A welding robot is bolted to the top of its floor pedestal through this part, 400 times a year. Below, it is welded to an upright steel tube 550 mm outside with a 6.35 mm wall. Above, measured from the tube's axis, the robot's foot brings four M20 bolts at x ±210, y ±175 mm, which reach 23 mm below the mating face, and two 12 mm locating pins at x 0, y ±230 mm, which reach 16 mm below it. The arm can tip the joint with 3 kNm, and a crash into its end stop twists it with 4.3 kNm. It stands indoors among spatter.

The bolts lie 273 mm from the axis, directly over the tube's wall, which runs from 269 to 275 mm. Through holes would break into the wall, so the threads are blind: 27 mm of thread in a 31 mm hole. That calls for thick plate, and 38.1 mm leaves 7 mm under the hole's full width. The point of the 17.5 mm drill runs 5.3 mm further and leaves 1.8 mm, so the drill's depth stop must be set with care.

The arm swings all round, so the worst tipping is over a corner, where one bolt pulls 547 mm from the opposite one: 3,000 / 0.547 = 5.5 kN, which is little for M20. If friction is ignored, the twist puts 4,300 / 0.46 = 9.3 kN on each pin.

The blank is plasma-cut from S235, which welds readily, to 624 mm outside. A 430 mm bore takes out 43 kg and still leaves 9 mm beside the pin holes. Those go right through, so a pin can be driven out. Holes and threads are made in a jig after welding, because the weld pulls the plate.

The part in build123d (millimetres):

```python
"""Top plate, about the tube's axis: z = 0 is the welded underside, and the robot's foot stands on the face at z = 38.1."""

import math
from collections import namedtuple
from build123d import *

X, Y, Z, ORIGIN = Vector(1, 0, 0), Vector(0, 1, 0), Vector(0, 0, 1), Vector(0, 0, 0)
PITCH = {3: 0.5, 4: 0.7, 5: 0.8, 6: 1, 8: 1.25, 10: 1.5, 12: 1.75, 16: 2, 20: 2.5}
LEAD = (0.5, 45)
TOP_PLATE_D, TOP_PLATE_T, PEDESTAL_BORE = 624, 38.1, 430  # thick enough for blind threads
BOLT_X = 210
BOLT_Y = 175
FOOT_PIN_X = 230
FOOT_PIN_D = 12


def facing(at, way, x=None):
    """The plane through a point that looks along way."""
    return Plane(at, x_dir=x or (Y if abs(way.X) > 0.99 else X - way * way.X), z_dir=way)


def moved_in(corners, inset):
    """Corners (u, v) or (u, v, radius) of the outline that runs inset inside the given one, counterclockwise."""
    points = [Vector(*c[:2]) for c in corners]
    hand = math.copysign(1, sum(a.cross(b).Z for a, b in zip(points, points[1:] + points[:1])))
    moved = []
    for before, point, after, corner in zip(points[-1:] + points, points, points[1:] + points[:1], corners):
        a, b = (point - before).normalized(), (after - point).normalized()
        radius = max(corner[2] - inset * hand * math.copysign(1, a.cross(b).Z), 1) if len(corner) > 2 else 0
        point += Z.cross(a + b) * (hand * inset / (1 + a.dot(b)))
        moved.append((point.X, point.Y, radius))
    return moved[::int(hand)]


def outline(corners, plane=Plane.XY, inset=0):
    """A sketch through corners, drawn inset inside them."""
    corners = moved_in(corners, inset)
    with BuildSketch() as sketch:
        Polygon(*[(u, v) for u, v, _ in corners], align=None)
        for u, v, radius in corners:
            if radius:
                fillet(sketch.vertices().sort_by_distance((u, v))[0], radius)
    return plane * sketch.sketch.face()


def spin(profile, at=ORIGIN, way=Z, mode=Mode.ADD):
    """Revolves a profile of (radius, height) corners about the line through at."""
    plane = facing(at, way)
    revolve(outline(profile, Plane(at, x_dir=plane.x_dir, z_dir=-plane.y_dir)), Axis(at, way), mode=mode)


def rod(d, start, end, at=ORIGIN, way=Z, bore=0, mode=Mode.ADD):
    spin([(bore / 2, start), (d / 2, start), (d / 2, end), (bore / 2, end)], at, way, mode)


Cut = namedtuple("Cut", "kind name way spots d depth more lead pitch", defaults=[LEAD, None])


def reamed(name, way, spots, d, depth):
    return Cut("ream", name, way, spots, d, depth, depth + 1.5)


def tapped(name, way, spots, d, depth, drill=None, pitch=None):
    return Cut("tap", name, way, spots, d, depth, drill or depth + 2 * PITCH[d], pitch=pitch or PITCH[d])


def cutter(cut):
    """What one feature takes away, about its spot."""
    r = cut.d / 2
    with BuildPart() as part:
        if cut.kind == "face":
            rod(cut.d, 0, cut.depth, way=cut.way, bore=cut.more)
        elif cut.kind == "bore":
            width, angle = cut.lead
            spin([(0, -cut.depth), (r, -cut.depth), (r, -width / math.tan(math.radians(angle))), (r + width, 0), (0, 0)], way=cut.way)
        elif cut.kind == "cone":
            spin([(0, -r), (r, 0), (0, 0)], way=cut.way)
        elif cut.kind == "drill":
            rod(cut.d, -cut.depth, 1, way=cut.way)
        elif cut.kind == "slot":
            with BuildSketch(facing(cut.more / 2, cut.way, cut.more.normalized())):
                SlotCenterToCenter(cut.more.length, cut.d)
            extrude(amount=-cut.depth)
        else:
            core = round(cut.d - (cut.pitch - 0.01 if cut.kind == "tap" else 0.2 if cut.d <= 13 else 0.5), 1) / 2
            spin([(0, -cut.more), (core, -cut.more), (core, -cut.depth), (r, -cut.depth), (r, 1), (0, 1)], way=cut.way)
    return part.part.solid()


def machine(cuts):
    for cut in cuts:
        tool = cutter(cut)
        add([tool.moved(Location(spot)) for spot in cut.spots], mode=Mode.SUBTRACT, clean=False)


FOOT_BOLTS = [Vector(i * BOLT_X, j * BOLT_Y, 0) for i in (1, -1) for j in (1, -1)]
FOOT_PINS = [Vector(0, j * FOOT_PIN_X, 0) for j in (1, -1)]
TOP_PLATE_CUTS = [tapped("foot bolts", Z, [p + Z * TOP_PLATE_T for p in FOOT_BOLTS], 20, 27, 31),  # blind, over the tube's wall
                  reamed("foot pins", Z, [p + Z * TOP_PLATE_T for p in FOOT_PINS], FOOT_PIN_D, TOP_PLATE_T + 2)]

with BuildPart() as part:
    rod(TOP_PLATE_D, 0, TOP_PLATE_T, bore=PEDESTAL_BORE)
    machine(TOP_PLATE_CUTS)

result = part.part
```
